A hollow needle must be held out in front of a heated valve block and kept near that block's 220 °C. The link between them is yours: it holds the needle and brings it heat.

Datum: the needle's vertical axis, x to the right, z up from the valve block's underside. The valve block's front face is 57.1 mm behind. It offers M4 threads at x 13.6 and 25.6, and 3 mm dowels at x -0.4 and 19.6, all at z 8. The valve's foot projects from that face above z 17, between x 16 and 25.

The needle sits in a 9 mm brass holder that comes up from below to z 13 and must be clamped at a height set during assembly. Its 1.6 mm steel tail leaves at the top and runs back to the valve; keep it hot on the way. The holder may be pushed up with 41 N. We build 200 a year.

Heat has to travel nearly 50 mm along this part, so I mill it in one piece from 6061 and give it a thick section. The arm is 15 mm wide and 22 mm high. Less the groove, that is 322 mm², and over 47 mm it passes about 1.1 W/K: every 5 W costs 4 to 5 K.

At the back a flange turns right to reach the two screws. It is only 16 mm high, so it slips under the valve's foot with 1 mm to spare. The dowels fix the needle's position before the screws are tightened.

The holder slides in a 9.04 mm bore, and a set screw from the side locks it at any height. The tail lies in a groove 2 mm wide and 4 mm deep along the top, with hot metal on three sides.

A push of 41 N bends the arm with about 1.9 N m, or 2.4 MPa below the groove. That is harmless even at 220 °C.

The model, in CadQuery:

```python
"""Needle block. Carries the valve block's heat forward to the upper needle, whose tail lies in the groove."""

from math import cos, radians, sin
import cadquery as cq

CLEAR = {3: 3.4, 4: 4.5, 5: 5.5, 6: 6.6}  # ISO 273 medium


def polar(r, angle):
    return r * cos(radians(angle)), r * sin(radians(angle))


AXIS_Y = -156
RING_R = 125
STATION = 108
SX, SY = polar(RING_R, STATION)[0], AXIS_Y + polar(RING_R, STATION)[1]
BLOCK_Y = 20
SNOUT_R, SNOUT_H, SNOUT_FLANGE, SNOUT_SCREWS, SNOUT_PINS, SNOUT_GROOVE = 7.5, 22, (10, 16), (-25, -13), (-39, -19), (2, 4)
HOLDER_D = 9
SNOUT_BOLTS = [(x - SX, SNOUT_FLANGE[1] / 2) for x in SNOUT_SCREWS]
SNOUT_DOWELS = [(x - SX, SNOUT_FLANGE[1] / 2) for x in SNOUT_PINS]


def block(x0, x1, y0, y1, z0, z1):
    return cq.Workplane(origin=(x0, y0, z0)).box(x1 - x0, y1 - y0, z1 - z0, centered=False)


back, reach, (flange, low), (wide, deep) = BLOCK_Y - SY, SNOUT_SCREWS[1] + 6 - SX, SNOUT_FLANGE, SNOUT_GROOVE
fillet = 2.5

body = (
    cq.Workplane("XY")
    .moveTo(-SNOUT_R, 0)
    .threePointArc((0, -SNOUT_R), (SNOUT_R, 0))
    .lineTo(SNOUT_R, back - flange - fillet)
    .tangentArcPoint((fillet, fillet))
    .lineTo(reach, back - flange)
    .lineTo(reach, back)
    .lineTo(-SNOUT_R, back)
    .close()
    .extrude(SNOUT_H)
)
rear = cq.Workplane("XZ", origin=(0, back, 0))

result = (
    body
    .cut(block(SNOUT_R, reach, 0, back, low, SNOUT_H))  # the flange passes under the valve
    .cut(block(-wide / 2, wide / 2, 0, back, SNOUT_H - deep, SNOUT_H))
    .cut(cq.Workplane("XY").circle((HOLDER_D + 0.04) / 2).extrude(SNOUT_H))
    .cut(rear.pushPoints(SNOUT_BOLTS).circle(CLEAR[4] / 2).extrude(flange))
    .cut(rear.pushPoints(SNOUT_DOWELS).circle(3.02 / 2).extrude(8))
    .cut(cq.Workplane("YZ", origin=(-SNOUT_R, 0, low / 2)).circle(3 / 2).extrude(SNOUT_R))
)
```
